The push handle of a wheeled cart is a bent stainless tube, 19 mm outside with a 1.2 mm wall. M6 bolts pass straight across it and clamp it to flat plates. Without help the tube would flatten under the bolts.

Needed is a part that carries the clamp force across the tube:
- bolt: M6, clamping with 4 kN;
- faces to bear on, 19 mm apart: a flat steel plate on one side of the tube, and an M6 nut or bolt head, 10 mm across flats, on the other;
- the hole through the tube is drilled to suit, but no larger than 10 mm, since the tube also bends there;
- it must stay in place when the bolt is out;
- outdoors, wet, next to stainless steel;
- 1,800 a year, six to a cart.

A plain length of tube sawn to 19 mm is enough: its ends come level with the handle tube's two sides, so plate and nut bear on the sleeve and not on the thin wall. The 6.6 mm bore clears an M6 bolt.

The outside is 9 mm. That leaves a ring of π/4 x (9² - 6.6²) = 29 mm², and 4 kN on it gives 136 MPa, below the roughly 205 MPa at which annealed 304 yields. It also keeps the hole in the handle under the 10 mm limit.

It is 304 like the tube, so it can be welded in at both ends. The weld holds it when the bolt is out, and there is no second metal to corrode. It goes on the two flanks of each end, where the round tube falls 1.1 mm below the sleeve's end. Any bead that stands above the end is filed flush, or plate and nut would bear on the bead and not on the sleeve.

CAD program (OpenSCAD, mm):

```openscad
// Crush sleeve.

$fn = 96;

TUBE_D = 19;
CRUSH_D = 9; // sleeves that take the bolts' clamp through the handle tube
CLEAR = 6.6; // clearance hole for an M6 screw

eps = 0.01;

bore = CLEAR;
outside = CRUSH_D;
length = TUBE_D;

difference() {
    cylinder(d = outside, h = length);
    translate([0, 0, -eps])
        cylinder(d = bore, h = length + 2 * eps);
}
```
